The loading table gets a pull handle for setting up by hand, and I need the two pieces that hold its bar off the table.

The table's front face is the datum. It is 40 mm high, with two M6 threads 11 mm deep, 180 mm apart and 22 mm above the lower edge. The bar is aluminium, 30 mm wide and 14 mm thick, and its rounded ends are centred on the same two axes. An M6 x 50 cap screw goes through bar and post into the table, its head sunk 5 mm into the bar. Fingers in work gloves have to fit behind the bar. The table's front gauge is screwed to the same face, midway between the posts: 100 mm wide, 10 mm thick, and from 27 to 43 mm above the table's lower edge. With the table fully out, the worktop's edge is 77 mm ahead of the datum, and the handle shouldn't overhang it. Expect a pull of 150 N by hand. Two to a machine, so 80 a year.

A post of 32 mm suits the screw, but not the fingers. The screw has 50 - 9 = 41 mm below its head's seat in the bar; less 32 mm for the post, that puts 9 mm into the 11 mm thread. Bar and post together would stand 46 mm out, well inside the worktop's edge.

The front gauge takes 10 mm of the room behind the bar. With a 32 mm post that leaves 22 mm in the middle, where the hand pulls: too tight for work gloves, and 10 mm short of the 32 mm I want there. So the post is 42 mm long. The brief's M6 x 50 screws would end 1 mm short of the table, so I ask for M6 x 60 in their place. They reach 60 - 9 - 42 = 9 mm into the thread, and the handle stands 56 mm out, 21 mm inside the worktop's edge.

I make the post 28 mm in diameter. It sits 1 mm inside the bar's rounded end all round, so a small error in position doesn't show as a step, and it stays 4 mm below the table's top edge. The wide foot also keeps the handle from rocking when someone pulls at one end.

The bore is 6.6 mm, plain clearance for the M6. The post is turned from 6061 bar, chamfered at one end and black anodised.

The model, in CadQuery:

```python
"""Handle post."""

import cadquery as cq

HANDLE = (210, 30, 14)
HANDLE_POST_L = 42  # leaves 32 for gloved fingers between the front gauge and the bar
CLEARANCE = {3: 3.4, 4: 4.5, 5: 5.5, 6: 6.6, 8: 9, 10: 11, 12: 13.5, 16: 17.5}


def tube(d, bore, length, edge=0.5):
    return (
        cq.Workplane("XY")
        .circle(d / 2)
        .extrude(length)
        .faces(">Z")
        .edges()
        .chamfer(edge)
        .faces(">Z")
        .workplane()
        .hole(bore)
    )


result = tube(HANDLE[1] - 2, CLEARANCE[6], HANDLE_POST_L)
```
